Background: a flexible strip, 38 mm wide and 3 mm thick, tethers each drive pod of a shoulder exoskeleton to its back unit. This part holds the strip's root down and anchors a harness strap.

Datum: a point on the strip's centre line, X along the strip toward the pod.

- The strip lies underneath, from X = 2.5. Three threaded M3 posts, flush with its top, pass through it at X = 10, 20 and 30. They take its 250 N pull.
- Two M3 inserts at (0, ±26) have their seats at the same height.
- A 20 mm strap, 1 mm thick, leaves at 49° to X, on the left of one unit side and the right of the other. It may carry the whole device, 44 N.
- Clothing brushes over the top.
- Outdoor use; 300 a year.

Five screws in a triangle settle the plan: I draw it 9.5 mm outside their centres, which gives a plate about 49 × 71 mm. It is milled from 6061 plate, underside first, and anodised for outdoor use.

The posts carry the strip's pull, so the plate only has to keep the strip from lifting. At 5 mm thick it sinks the M3 heads flush, and its outline and slots are rounded by 1 mm along the top for cloth.

Each slanting side has a slot 3 mm wide and 25 mm long, parallel to the edge. Having both makes the piece symmetrical, so one part serves left and right. Under each resulting bar a recess 1.3 mm deep lets the 1 mm strap pass without being pinched.

The bar left is 7.5 × 3.7 mm, with a section modulus of 16 mm³ after its edges are rounded. With 44 N on a 25 mm span held at both ends, it sees 44 × 25 / 8 / 16 = 9 MPa. The rear edge is notched between the two outer screws.

All four long edges of each bar are rounded by 1 mm, as much as the strap is thick. A chamfer round the outline alone would leave each bar sharp along both its edges at the slot and along its lower outer edge, where the loaded strap would chafe through. The recess is 21.6 mm wide, so that it ends on the slot's straight side and each lower edge is rounded in one straight pass.

CAD program (build123d, mm):

```python
"""Link bracket."""

import math
from build123d import *

HAND = (-1, 1)
BRACKET_SCREWS, BRACKET_T = [(0, 26), (0, -26), (10, 0), (20, 0), (30, 0)], 5
ADD = Mode.ADD
CUT = Mode.SUBTRACT
CENTRE = [(0, 0)]


def point(frame, *xyz):
    return (frame * Pos(*xyz)).position


def turned(profile, mode=ADD, at=CENTRE, plane=Plane.XY):
    """A half section of (radius, z) points, revolved."""
    with BuildSketch(Plane.XZ) as half:
        Polygon(*profile, align=None)
    solid = revolve(half.sketch, Axis.Z, mode=Mode.PRIVATE)
    add([plane.location * Pos(x, y) * solid for x, y in at], mode=mode)


def countersinks(d, top, bottom, at, plane=Plane.XY):
    """Clearance holes for ISO 10642 screws of size d, whose heads lie flush at top."""
    head, hole, down = 1.12 * d, d / 2 + 0.2, math.copysign(1, bottom - top)
    turned([(0, bottom), (hole, bottom), (hole, top + down * (head - hole)), (head, top), (0, top)], CUT, at, plane)


def slab(sketch, z, mode=ADD, plane=Plane.XY):
    """A sketch extruded between two heights over a plane."""
    return extrude(plane.offset(z[0]) * sketch, z[1] - z[0], dir=plane.z_dir, mode=mode)


def outline(points, r=0, inset=0):
    with BuildSketch() as s:
        Polygon(*points, align=None)
        if inset:
            offset(amount=-inset, kind=Kind.INTERSECTION)
        if r:
            fillet(s.vertices(), r)
    return s.sketch


def rounded(x, y, r):
    return outline([(x[0], y[0]), (x[1], y[0]), (x[1], y[1]), (x[0], y[1])], r)


def slots(lines, width):
    """Round-ended strokes along each polyline."""
    with BuildSketch() as s:
        for line in lines:
            for a, b in zip(line, line[1:]):
                SlotCenterPoint((Vector(a) + Vector(b)) / 2, b, width)
    return s.sketch


BRACKET_BARS = [Pos(15.3, s * 13.4) * Rot(0, 0, s * 49) for s in HAND]

with BuildSketch() as plan:
    Polygon(*BRACKET_SCREWS[:2], BRACKET_SCREWS[4], align=None)
    offset(amount=9.5)
    add(outline([(-16, -23), (2, -12), (2, 12), (-16, 23)], 4), mode=CUT)
    fillet(plan.vertices().filter_by_position(Axis.X, -10, -9).filter_by_position(Axis.Y, -22, 22), 5)
with BuildPart() as p:
    slab(plan.sketch, (0, BRACKET_T))
    slab(slots([[point(bar, 0, y) for y in (-11, 11)] for bar in BRACKET_BARS], 3), (0, BRACKET_T), CUT)  # for 20 mm webbing
    fillet(p.edges().group_by(Axis.Z)[-1], 1)  # outline and slots, for strap and clothing
    for bar in BRACKET_BARS:
        slab(rounded((-1.5, 20), (-10.8, 10.8), 1.8), (0, 1.3), CUT, Plane(bar))  # ends on the slot's straight side
    fillet([e for e in p.edges() if abs(e.center().Z - 1.3) < 0.01 and e.length > 20], 1)  # the bars' lower edges, for the strap
    countersinks(3, BRACKET_T, 0, BRACKET_SCREWS)

result = p.part
```
